Design the driving sprocket of a small rubber track. Datum: the track's mid-plane, with outward positive.

The track has a 60 mm pitch, and nine pitches go round the sprocket. Its windows are 36 mm long and 23 mm wide, and its inner face lies 10 mm inside the pitch line. Guide teeth flank the windows, 25 mm apart at the foot, with tips 38 mm inside the pitch line.

The shaft is 25 mm with an 8 × 7 × 32 key, and ends at +21. An end bolt and washer clamp the sprocket on to a bearing's inner ring, 33.6 mm outside, whose face is at -23. A seal for a 40 mm shaft sits from -21 to -14, in a housing that ends at -13.

Peak torque is 144 N m at up to 50 rpm, in mud with stones. We make 400 a year.

Nine pitches of 60 mm give a pitch radius of 85.9 mm, so peak torque puts 1.7 kN on the teeth. Even on one tooth that bends the root by only about 5 MPa. The windows, not strength, set the tooth: 21 mm wide, about 30 mm thick at the root and tapering, so that it enters and leaves freely.

Ductile iron stands a trapped stone better than grey iron. The teeth stay as cast, with 2 degrees of draft from the middle; only the hub is machined. Inside the rim the web thins to 11 mm.

The hub does three jobs. Inward, a 40 mm nose carries the seal's lip and ends at -23 on the inner ring, tapered to 33 mm so that it touches nothing else. The 25 mm bore has a broached keyway. Outward, the hub ends at +22, 1 mm past the shaft, so the washer clamps the sprocket and not the shaft's end.

The part in CadQuery (millimetres):

```python
"""Sprocket."""

import math
import cadquery as cq

SIDES = (-1, 1)
TRACK_PITCH = 60
CARCASS_IN = 10
DRAFT, STOCK = 2, 2  # on sand castings: degrees, and machining allowance
B6205 = (25, 52, 15, 33.6)
LEAD_IN, EDGE = 1, 0.5
CAST_R = 3
TEETH = 9
PITCH_R = TEETH * TRACK_PITCH / (2 * math.pi)
ROOT_R, TIP_R = PITCH_R - CARCASS_IN - 0.1, PITCH_R + 6
TOOTH_FOOT, TOOTH_TIP, SPROCKET_W = 33, 12, 21
SPROCKET_RIM_D, SPROCKET_WEB = 116, 11
SPROCKET_HUB_D, SPROCKET_HUB_IN, SPROCKET_HUB_OUT, SPROCKET_GRIP = 50, -11, 22, 12
NOSE_D, NOSE_AT, NOSE_TIP_D, NOSE_CONE = 40, -23, 33, 3  # carries the seal's lip and bears on the inner ring
SHAFT_D = B6205[0]
KEY_W = 8
KEYWAY_TOP = 15.8


def outline(corners):
    """A closed outline through (u, v) or (u, v, corner radius)."""
    points = [c[:2] for c in corners]
    sketch = cq.Sketch().polygon(points + points[:1])
    for u, v, r in (c for c in corners if len(c) > 2):
        sketch = sketch.reset().vertices(cq.selectors.NearestToPointSelector((u, v, 0))).fillet(r)
    return sketch.reset()


def turned(corners):
    """A round piece from its half section, through (radius, z)."""
    return cq.Workplane("XZ").placeSketch(outline(corners)).revolve(360, (0, 0, 0), (0, 1, 0))


def sprocket_casting():
    """Toothed rim and web as cast, parted in the middle."""
    foot, tip = TOOTH_FOOT / 2, TOOTH_TIP / 2
    tooth = outline([(ROOT_R - 4, -foot - 1), (TIP_R, -tip, CAST_R), (TIP_R, tip, CAST_R), (ROOT_R - 4, foot + 1)]).faces().val()
    teeth = (
        cq.Sketch()
        .circle(ROOT_R)
        .parray(0, 0, 360, TEETH)
        .each(lambda loc: tooth.moved(loc))
        .clean()
        .reset()
        .faces()
        .val()
    )

    rim, side, web = SPROCKET_RIM_D / 2, SPROCKET_W / 2, SPROCKET_WEB / 2
    # the draft meets in sharp roots on the inner half and in rounded ones on the outer
    parting = teeth.outerWire()
    inner_end = parting.offset2D(-side * math.tan(math.radians(DRAFT)), "intersection")[0].translate(cq.Vector(0, 0, -side))
    inner = cq.Solid.makeLoft([parting, inner_end])
    outer = cq.Solid.extrudeLinear(teeth, cq.Vector(0, 0, side), DRAFT)
    casting = cq.Workplane(obj=inner).union(cq.Workplane(obj=outer))
    for s in SIDES:
        casting = casting.cut(turned([(0, s * web), (rim - 2, s * web, CAST_R), (rim, s * side), (rim, s * (side + 1)), (0, s * (side + 1))]))
    return casting


def sprocket_waist():
    """The cast part of the hub, from the inner face round the web to the turned grip."""
    cast, web = SPROCKET_HUB_D / 2 + STOCK, SPROCKET_WEB / 2
    return [(cast, SPROCKET_HUB_IN), (cast + 1, -web, CAST_R), (cast + 6, -web), (cast + 6, web), (cast + 1, web, CAST_R), (cast, SPROCKET_HUB_OUT - SPROCKET_GRIP)]


hub, bore = SPROCKET_HUB_D / 2, SHAFT_D / 2
out, grip = SPROCKET_HUB_OUT, SPROCKET_HUB_OUT - SPROCKET_GRIP
result = (
    sprocket_casting()
    .union(turned(
        [(0, NOSE_AT), (NOSE_TIP_D / 2, NOSE_AT), (NOSE_D / 2, NOSE_AT + NOSE_CONE), (NOSE_D / 2, SPROCKET_HUB_IN, 0.8)]
        + sprocket_waist() + [(hub, grip, 0.8), (hub, out - LEAD_IN), (hub - LEAD_IN, out), (0, out)]))
    .cut(turned([(0, NOSE_AT), (bore + EDGE, NOSE_AT), (bore, NOSE_AT + EDGE), (bore, out), (0, out)]))
    .cut(cq.Workplane("XY").box(KEYWAY_TOP, KEY_W, 4 * out, centered=(False, True, True)))
)
```
